This part joins five copper wires electrically in a dry panel and carries the screws that clamp them. Datum: centre of the underside, x lengthwise, z up.

- Fixing: two screws from above at x = ±23.76 mm, shanks up to 5 mm, heads up to 8.5 mm, onto a flat support 65 × 10 mm.
- Wire screws: five, 1/4-28 UNF, upright, at x = 0, ±7.92 and ±15.84 mm. Each is 9 mm long, with a domed tip of 6.35 mm radius and full thread from 1.6 mm above the tip.
- Wires: one under each screw, entering from either long side; from seven 0.615 mm strands (2.08 mm²) to 5.9 mm across. The shut screw must leave less room than the thinnest wire fills.
- Load: 2.8 kN thrust per screw, all five together.
- Current: 85 A; fault 10 kA for 0.05 s.
- Quantity: 50,000 a year.

The wire screws stand 7.92 mm apart, so 6.25 mm ports for the 5.9 mm wire leave webs of 1.67 mm. Over a width of 7.9 mm that is about 13.1 mm², and with neighbouring screws tight each inner web bears 2,760 / 13.1 = 210 MPa. Hard-drawn copper, yielding at about 260 MPa, carries this and the current; soft copper would yield.

The piece is sawn from 7.9 × 11.2 mm drawn bar, then drilled and tapped. Port centres sit 5.0 mm up, leaving 3.1 mm of roof for thread. The screw is wider than the port, so full thread runs on down the port walls to 3.8 mm above the base. The flat-bottomed drilling stops at 2.6 mm, which keeps the seat round over 4 mm and lets the tip come within 0.4 mm of it.

The 5.55 mm fixing holes are chamfered at both faces so that no burr lifts the base. The port row continues through them.

CAD program (build123d, mm):

```python
"""Bar."""

from build123d import *

BAR_L, BAR_W, BAR_H = 57.2, 7.9, 11.2
CORNER_R = 0.4  # long edges, as drawn
END_R = 0.2  # sawn edges, as tumbled
CIRCUITS = 5
PORTS = CIRCUITS + 2  # the end ports cross the mounting holes
PITCH = 7.92
PORT_D = 6.25  # takes stranded 4 AWG, 5.9 across (ASTM B8)
PORT_Z = 5.0
MOUNT_D = 5.55  # 7/32 in: for a No. 10 fillister head (ASME B18.6.3) or an M5 socket head (ISO 4762)
MOUNT_SPAN = (PORTS - 1) * PITCH
MOUNT_XS = [-MOUNT_SPAN / 2, MOUNT_SPAN / 2]
SINK_D, SINK_ANGLE = 6.5, 120  # mouths of the upright holes
BASE_SINK_D = 6.0  # leaves no burr on the face that the bar sits on
THREAD_D = 6.35
THREAD_PITCH = 25.4 / 28
TAP_DRILL_D = 5.4
TAP_DEPTH = 8.3  # runs on down the port's walls, so that the screw turns freely until it shuts
TAP_LEAD = THREAD_PITCH  # of a bottoming tap with the shortest chamfer
DRILL_DEPTH = TAP_DEPTH + 0.3  # a step in each wall clears the tap's end, beside the round seat
THREAD_END_Z = BAR_H - TAP_DEPTH + TAP_LEAD  # the lowest full thread


def row(count):
    """Places along the bar, a pitch apart and centred."""
    return [(i - (count - 1) / 2) * PITCH for i in range(count)]


with BuildPart() as bar:
    with BuildSketch(Plane.YZ):
        RectangleRounded(BAR_W, BAR_H, CORNER_R, align=(Align.CENTER, Align.MIN))
    extrude(amount=BAR_L / 2, both=True)
    fillet(bar.faces().filter_by(Axis.X).edges(), END_R)
    # Wire ports
    with BuildSketch(Plane.XZ):
        with Locations([(x, PORT_Z) for x in row(PORTS)]):
            Circle(PORT_D / 2)
    extrude(amount=BAR_W / 2, both=True, mode=Mode.SUBTRACT)
    # Tapped holes, and the run-out of their threads
    with Locations([(x, 0, BAR_H) for x in row(CIRCUITS)]):
        Hole(TAP_DRILL_D / 2, DRILL_DEPTH)
        CounterSinkHole(THREAD_D / 2, SINK_D / 2, BAR_H - THREAD_END_Z, SINK_ANGLE)
    with Locations([(x, 0, THREAD_END_Z - TAP_LEAD / 2) for x in row(CIRCUITS)]):
        Cone(TAP_DRILL_D / 2, THREAD_D / 2, TAP_LEAD, mode=Mode.SUBTRACT)
    # Mounting holes
    with Locations([(x, 0, BAR_H) for x in MOUNT_XS]):
        CounterSinkHole(MOUNT_D / 2, SINK_D / 2, BAR_H, SINK_ANGLE)
    with Locations([Plane((x, 0, 0), z_dir=(0, 0, -1)) for x in MOUNT_XS]):
        CounterSinkHole(MOUNT_D / 2, BASE_SINK_D / 2, PORT_Z, SINK_ANGLE)

result = bar.part
```
